- Outlet at the rear of a robot vacuum's dust box, through which a station sucks the box empty.
- Datum: robot's centre on the floor; y rearward, z up (mm).
- Box: a channel from x −24 to 24 at its mouth, narrowing by 0.6° a side to ±23.7 at its end wall, at y 134. Its lower edge is at z 14.3. The frame is joined to this polycarbonate wall.
- The wall has a 36 x 15 opening, centred at z 26. A rubber flap, 41 wide and 2 thick, hangs over it from z 38.3 to 16.3. Its top 2.5 must be clamped; the rest swings out by 50°.
- Station: a foam seal, 44 x 23 outside, presses on a flat face at y 155.4 round a 38 x 17 port centred at z 26.
- A thumb latch lies above, underside at z 44; it needs a stop after some 2 of travel.
- Suction 13 kPa. Dust and hair.
- 100,000 a year, one per robot.

Three jobs meet here: a flat sealing face, room for the flap, and a clamp for its top edge. A hollow moulded frame does all three, and ABS can be welded to the polycarbonate box.

- The frame is 47.1 mm wide at the wall, so it fits the channel there with 0.12 mm to each side. Both taper, which opens the gap to 0.57 mm at the outer face.
- The outer face is 1.6 mm thick and flat. It extends beyond the foam seal at the sides and top, and ends about level with it below.
- The inside is about 20 mm deep. The flap's free 19.5 mm reaches out 19.5 x sin 50° = 15 mm, so it has room to open fully.
- Three ribs end 1.7 mm from the wall and squeeze the 2 mm flap by 0.3 mm, only above z 35.8.
- The top falls from z 41.7 at the wall to 41.5 at the outer face, where it stops the latch after 2.5 mm.
- Inside corners are rounded by 0.7 mm, where hair might catch.
- The gate is on the free top, away from seal and weld.

The model, in build123d:

```python
"""Port frame. Fills the channel at the rear of the box; its ribs clamp the emptying flap, and the station seals on its flat face."""

from build123d import *

CUT = Mode.SUBTRACT
DRAFT = 1
DEEP_DRAFT = 0.6
BOX_Z = 14.3
DOOR_T = 2
CHANNEL_X, CHANNEL_Y = 24, 134
PORT_Z, PORT_W, PORT_H, PORT_FACE, PORT_FRAME_TOP = 26, 38, 17, 155.4, 41.7  # the frame's top also stops the latch


def rect(x0, x1, y0, y1, r=0):
    return poly([(x0, y0), (x1, y0), (x1, y1), (x0, y1)], r)


def poly(points, r=0):
    """A polygon whose corners are rounded by r, or by one radius each."""
    area = sum(a[0] * b[1] - a[1] * b[0] for a, b in zip(points, [*points[1:], points[0]]))
    with BuildSketch(mode=Mode.PRIVATE) as sketch:
        Polygon(*(points if area > 0 else points[::-1]), align=None)
        for point, radius in zip(points, r if isinstance(r, (tuple, list)) else [r] * len(points)):
            if radius:
                fillet(sketch.vertices().sort_by_distance((*point, 0))[0], radius)
    return sketch.sketch


def prism(outline, z0, z1, draft=DRAFT, on=Plane.XY):
    solids = []
    for face in outline.faces():
        solid = Solid.extrude(face.translate((0, 0, z0)), (0, 0, z1 - z0))
        if draft:
            walls = [f for f in solid.faces() if abs(f.normal_at().Z) < 0.5]
            solid = solid.draft(walls, Plane((0, 0, z0), z_dir=(0, 0, z1 - z0)), draft)
        solids.append(solid.moved(on.location))
    return solids


def slab(outline, z0, z1, draft=DRAFT, mode=Mode.ADD, on=Plane.XY):
    add(prism(outline, z0, z1, draft if abs(z1 - z0) > 2.6 or draft > DRAFT else 0, on), mode=mode)


def slab_y(outline, y0, y1, draft=DRAFT, mode=Mode.ADD):
    """The outline is drawn in x and z."""
    slab(outline, -y0, -y1, draft, mode, Plane.XZ)


def sharp(part, inside=True):
    """The edges of a piece's inside corners, or of its outside ones."""
    def is_corner(edge, a, b):
        point = edge.position_at(0.4)
        across = a.normal_at(point) - b.normal_at(point)
        return across.length > 0.5 and part.is_inside(point + across * 0.05) == inside

    sides = {}
    for face in part.faces():
        for edge in face.edges():
            sides.setdefault(edge, []).append(face)
    return ShapeList(edge for edge, faces in sides.items() if len(faces) == 2 and is_corner(edge, *faces))


def port_outline(by=0):
    return rect(-PORT_W / 2 - by, PORT_W / 2 + by, PORT_Z - PORT_H / 2 - by, PORT_Z + PORT_H / 2 + by, 4 + by)


half, inner = CHANNEL_X - 0.45, PORT_FACE - 1.6
with BuildPart() as port:
    slab_y(rect(-half, half, BOX_Z, PORT_FRAME_TOP, 2), CHANNEL_Y, PORT_FACE, DEEP_DRAFT)
    slab_y(rect(1.5 - half, half - 1.5, BOX_Z + 1.3, PORT_FRAME_TOP - 1.3, 1), CHANNEL_Y, inner, DEEP_DRAFT, CUT)
    slab_y(Sketch() + [rect(x - 0.75, x + 0.75, 35.8, PORT_FRAME_TOP - 0.7) for x in (-14, 0, 14)], inner, CHANNEL_Y + 0.85 * DOOR_T, DEEP_DRAFT)
    fillet(sharp(port.part), 0.7)
    slab_y(port_outline(), inner, PORT_FACE, 0, CUT)

result = port.part
```
